Design the tail cover that carries a drone's body lines aft round its pusher motor; we need 100 a year. Measure from the firewall's rear face, on the motor's axis. There the body is about 158 mm wide and reaches 55 above and 66 below the axis. The firewall offers two M3 threads, 52 to either side at axis height, reachable only from behind. The motor is 56 across, its turning case runs from 64 to 104 behind the face, and the propeller's hub starts at 114. The motor draws about 500 W for hours and needs cooling air. The aircraft flies in showers, so water must not collect.

At 100 a year a printed nylon shell needs no tool, and its screw lugs can grow inside a closed, tapering shape. The wall is 1.6 mm. The cover ends 96 mm behind the firewall, 18 short of the propeller's hub, in a 2 mm end wall with a 63 mm mouth. That leaves 3.5 mm round the turning case.

Air enters through two slots on top, 32 by 8, with about 480 mm² together. It leaves through the ring round the motor, which has about 650 mm², so the exit doesn't throttle it. A 4 mm hole in the bottom, 8 behind the firewall, drains the shell.

Two lugs, 3 mm thick, lie on the firewall with 3.4 mm holes. The body narrows behind them, so a 6.5 mm passage runs aft from each lug through the side wall. It lets the head of an M3 button screw and its key through.

The part in CadQuery (millimetres):

```python
"""Cowl. x runs to the left, y aft and z up; the firewall's rear face is at y = 470, and the motor's axis at x = 0, z = 241."""

import math
import cadquery as cq

BELLY, KEEL = 170, 3  # the belly rises 3 degrees from its keel, as the body's does
POD = [(-556, 7, 257, 264, 4, 250), (-547, 27, 255, 282, 17, 236), (-517, 57, 253, 314, 39, 213), (-460, 92, 252, 357, 67, 186),
       (-380, 113, 250, 389, 88, 168), (-300, 120, 248, 402, 93, 165), (-215, 116, 246, 394, 88, BELLY), (-100, 111, 242, 372, 81, BELLY),
       (20, 108, 240, 352, 79, BELLY), (165, 106, 238, 338, 80, BELLY), (300, 102, 238, 328, 83, BELLY), (415, 90, 238, 310, 77, BELLY),
       (490, 74, 239, 291, 60, 178), (566, 45, 241, 277, 28, 203)]
PUSHER_Z = POD[-1][2]
COWL_Y = 470
COWL_VENT, COWL_VENT_AT, COWL_DRAIN = (32, 8), (12, 500), 4  # air for the pusher motor, on top
POD_WALL = 1.6
FLANGE = 3
PUSH_MOTOR = (56, 52, 8, 12, 14)
COWL_SCREW_X = 52
DEADRISE = math.tan(math.radians(KEEL))
FAR = 700


def block(x0, x1, y0, y1, z0, z1):
    middle = ((x0 + x1) / 2, (y0 + y1) / 2, (z0 + z1) / 2)
    return cq.Workplane("XY", origin=middle).box(abs(x1 - x0), abs(y1 - y0), abs(z1 - z0))


def shell(skin, room, inside, cuts):
    """A printed shell: its skin, hollowed by the room except for what stands inside, and then pierced."""
    return skin.cut(room.cut(inside)).cut(cuts)


def between(rows, count):
    """Rows at even steps on curves that pass through the given ones and never overshoot them."""
    steps = [math.hypot(b[0] - a[0], max(abs(v - u) for u, v in zip(a[1:], b[1:]))) for a, b in zip(rows, rows[1:])]
    rates = [[(v - u) / h for u, v in zip(a, b)] for a, b, h in zip(rows, rows[1:], steps)]
    slopes = [rates[0], *([2 * p * q / (p + q) if p * q > 0 else 0 for p, q in zip(a, b)] for a, b in zip(rates, rates[1:])), rates[-1]]
    out = []
    for i in range(count):
        s, k = i * sum(steps) / (count - 1), 0
        while k < len(steps) - 1 and s > steps[k]:
            s, k = s - steps[k], k + 1
        t, h = s / steps[k], steps[k]
        out.append([(1 + 2 * t) * (1 - t) ** 2 * a + t * (1 - t) ** 2 * h * p + t * t * (3 - 2 * t) * b + t * t * (t - 1) * h * q
                    for a, b, p, q in zip(rows[k], rows[k + 1], slopes[k], slopes[k + 1])])
    return out


def slope(rows, k, column):
    a, b = rows[max(k - 1, 0)], rows[min(k + 1, len(rows) - 1)]
    return (b[column] - a[column]) / (b[0] - a[0])


def leaning(rows, k, column):
    """How much wider a wall is across the rows than square to itself, where that column slopes."""
    return math.hypot(1, slope(rows, k, column))


def pod_rows(wall, count):
    rows = between(POD, count)
    inset = []
    for k, row in enumerate(rows):
        shift = wall * slope(rows, k, 1) / leaning(rows, k, 1)
        inset.append([row[0] + shift, *(row[c] + shift * slope(rows, k, c) + way * wall * leaning(rows, k, c) for c, way in enumerate((-1.05, 0, -1, -0.7, 1), 1))])
    return inset


def pod_edges(y, w, chine, top, b, belly):
    """A domed back from chine to chine, sloping sides, round bilges and a nearly flat belly."""
    h, at = top - chine, lambda x, z: cq.Vector(x, y, z)
    dome = [(w, 0), (0.97 * w, 0.44 * h), (0.62 * w, 1.38 * h)]
    back = cq.Edge.makeBezier([at(x, chine + z) for x, z in dome] + [at(-x, chine + z) for x, z in dome[::-1]])
    keel, bilge = at(0, belly), belly + b * DEADRISE
    left, right = ([at(s * w, chine), at(s * b, bilge) * 0.78 + at(s * w, chine) * 0.22, at(s * b, bilge), at(s * b, bilge) * 0.8 + keel * 0.2] for s in (1, -1))
    return [back, cq.Edge.makeLine(*right[:2]), cq.Edge.makeBezier(right[1:]), cq.Edge.makeLine(right[3], keel),
            cq.Edge.makeLine(keel, left[3]), cq.Edge.makeBezier(left[:0:-1]), cq.Edge.makeLine(left[1], left[0])]


def pod(wall=0):
    """The pod, or the room that a wall of that thickness leaves in it."""
    wires = [cq.Wire.assembleEdges(pod_edges(*row)) for row in pod_rows(wall, 40)]
    return cq.Workplane(obj=cq.Solid.makeLoft(wires))


inside = block(-FAR, FAR, POD[-1][0] - 2, FAR, 0, FAR)
for s in (1, -1):
    inside = inside.union(block(s * (COWL_SCREW_X - 5), s * FAR, 0, COWL_Y + FLANGE, PUSHER_Z - 9, PUSHER_Z + 9))

screws = [(s * COWL_SCREW_X, 0) for s in (1, -1)]
cuts = (
    cq.Workplane("XZ", origin=(0, COWL_Y + 20, PUSHER_Z)).circle((PUSH_MOTOR[0] + 7) / 2).extrude(-100)
    .union(cq.Workplane("XZ", origin=(0, COWL_Y - 1, PUSHER_Z)).pushPoints(screws).circle(3.4 / 2).extrude(-6))
    .union(cq.Workplane("XZ", origin=(0, COWL_Y + FLANGE, PUSHER_Z)).pushPoints(screws).circle(6.5 / 2).extrude(-100))
    .union(
        cq.Workplane("XY", origin=(0, 0, PUSHER_Z))
        .pushPoints([(s * COWL_VENT_AT[0], COWL_VENT_AT[1]) for s in (1, -1)])
        .slot2D(*COWL_VENT, 90)
        .extrude(100)
    )
    .union(cq.Workplane("XY", origin=(0, COWL_Y + 2 * COWL_DRAIN, PUSHER_Z)).circle(COWL_DRAIN / 2).extrude(-100))
)

skin = pod().intersect(block(-FAR, FAR, COWL_Y, FAR, 0, FAR))
room = pod(POD_WALL).intersect(block(-FAR, FAR, COWL_Y - 5, FAR, 0, FAR))
result = shell(skin, room, inside, cuts)
```
